- What it does: closes the bottom of a humanoid robot's chest frame and ties it to the drive that turns the trunk.
- Datum: the drive's upright axis, and the part's underside.
- Drive, from below: 104 mm flange against the underside, 89 mm barrel passing up through the part. Eight M4 screws on a 96.5 mm circle reach 10 mm above the flange.
- Side plates: inner faces at x = ±86. Three M5 x 14 screws through each at y = −36, 0 and 36, 5 mm above the datum, entering 11 mm.
- Front and rear panels: 116 mm apart, inside faces.
- Rear cover: two M3 screws at x = ±55, 5 mm up, from behind.
- Circuit board: two pillars with M3 studs at (65, ±45) on top.
- Load: 229 N m of turning torque at most, and the weight of chest, arms and head.
- Quantity: 100 a year.

This is a flat plate with a large bore, so I mill it from 6061 plate, 172 x 112 x 10 mm. It ends 2 mm short of the front and rear panels, which then seat on the side plates alone.

The edge screws set the thickness: an M5 thread in a 10 mm edge leaves 2.5 mm above and below. Ten millimetres also gives the drive's M4 screws a full-depth thread right through, so no nuts are needed inside the chest.

The 89 mm bore centres the drive on its barrel, and the screws carry the torque. At 229 N m each of the eight takes 229 / (0.04825 × 8) = 593 N sideways. At the side plates the torque becomes 229 / 0.172 = 1.3 kN a side, shared by three M5 screws.

The edge threads are blind and cut in a jig. They only clamp, as the M5 screws have 0.5 mm of play in the side plates' 5.5 mm holes. The two milled ends, 172 mm apart, square up the chest frame, so I mill both in one clamping. The board's pillars screw straight into the top.

The model, in CadQuery:

```python
"""Chest floor. The origin lies on the drive's axis, 54 mm below the part's underside; z points up."""

import math
import cadquery as cq

PITCH = {3: 0.5, 5: 0.8}
LEAD_IN = 0.4  # chamfer on seats and spigots
WAIST_SEAM = 64  # waist roll to the chest's lower edge

BARREL = 89
FLANGE = (104, 26, 36)  # outside, from, to
MOUNT = (96.5, 8, 4)  # bolt circle, count, thread

YAW_Z = 82
FLOOR_Z = YAW_Z - WAIST_SEAM + FLANGE[2]
FLOOR_T = 10
FRAME_X = 86
FRAME_Y = 58
HUB_X = 65
HUB_POSTS = (-45, 45)
HUB_M = 3
FLOOR_SCREWS = (5, 3, 14)  # thread, grip, length
CHEST_SCREWS = (3, 3, 10)


def thread_depth(m, grip, length):
    return math.ceil(2 * (length - grip + 1.5 * PITCH[m])) / 2


def tapped(face, points, screws):
    """The blind holes that the screws bite in, with the tap drill going further."""
    m, grip, length = screws
    depth = thread_depth(m, grip, length)
    return (
        face.workplane(centerOption="CenterOfBoundBox")
        .pushPoints(points)
        .cboreHole(m - PITCH[m], m, depth, depth + 2 * PITCH[m])
    )


floor = (
    cq.Workplane("XY", origin=(0, 0, FLOOR_Z))
    .box(2 * FRAME_X, 2 * FRAME_Y - 4, FLOOR_T, centered=(True, True, False))
    .edges("|Z")
    .fillet(6)
)

# A round seat with its lead-in
floor = floor.faces(">Z").workplane(origin=(0, 0, 0)).hole(BARREL)
floor = floor.faces("<Z").edges(cq.selectors.RadiusNthSelector(-1)).chamfer(LEAD_IN)

pcd, count, m = MOUNT
floor = (
    floor.faces(">Z")
    .workplane(origin=(0, 0, 0))
    .polarArray(pcd / 2, 180 / count, 360, count)
    .hole(m)
)

for side in (">X", "<X"):
    floor = tapped(floor.faces(side), [(y, 0) for y in (-36, 0, 36)], FLOOR_SCREWS)
floor = tapped(floor.faces(">Y"), [(-55, 0), (55, 0)], CHEST_SCREWS)

floor = (
    floor.faces(">Z")
    .workplane(origin=(0, 0, 0))
    .pushPoints([(HUB_X, y) for y in HUB_POSTS])
    .hole(HUB_M)
)

result = floor
```
